- A cable gland on a hazardous-area heater has a rubber seal with a 14 mm bore, for cables of 12 to 14 mm. This part adapts it to cables of 10 to 12 mm.
- Datum: the bore's axis. The seal is 11.5 mm long when free and is squeezed to 10 mm between two steel rings with 12.5 mm bores.
- It is delivered in place, with a 12 mm transit plug through it. For a thicker cable the installer unscrews the gland's cap, pulls the insert out by hand and leaves out both steel rings too, since a 14 mm cable does not pass their bores.
- The worst cable pull is 240 N, on a 12 mm cable.
- IP66, salt air, years under load.
- 1,000 a year.

What is needed is a sleeve that behaves as part of the seal around it, so it is rubber too: silicone, which keeps its spring through years of squeeze.

The 12 mm bore matches the thickest cable of its range, and leaves only 1 mm a side to close on a 10 mm one. The outside is 14.4 mm, 0.4 mm over the seal's bore. That holds it in place in transit, yet fingers can still pull it out.

It is 11.5 mm long, the same as the seal. If it were shorter than the squeezed 10 mm, the steel rings would not press on it at all; at full length both are squeezed by 13% and close on the cable together.

The wall is an even 1.2 mm. It is compression moulded round a straight core and parted at one end face, which keeps the flash line off the sealing surfaces.

The model, in CadQuery:

```python
"""Seal insert."""

import cadquery as cq

SEAL_BORE = 14
SEAL_FROM = 47
SQUEEZE = 1.5
INSERT_BORE = 12
INSERT_D = SEAL_BORE + 0.4
REDUCER_T = 0.5
SUPPLY_SKID_T = 5
CAP_FROM = 44
CAP_L = 24
CAP_FLOOR = 5
SEAL_TO = CAP_FROM + CAP_L - CAP_FLOOR - SUPPLY_SKID_T
SEAL_L = SEAL_TO - SEAL_FROM - 2 * REDUCER_T + SQUEEZE
bore = INSERT_BORE
d = INSERT_D
length = SEAL_L

result = cq.Workplane("XY").circle(d / 2).circle(bore / 2).extrude(length)
```
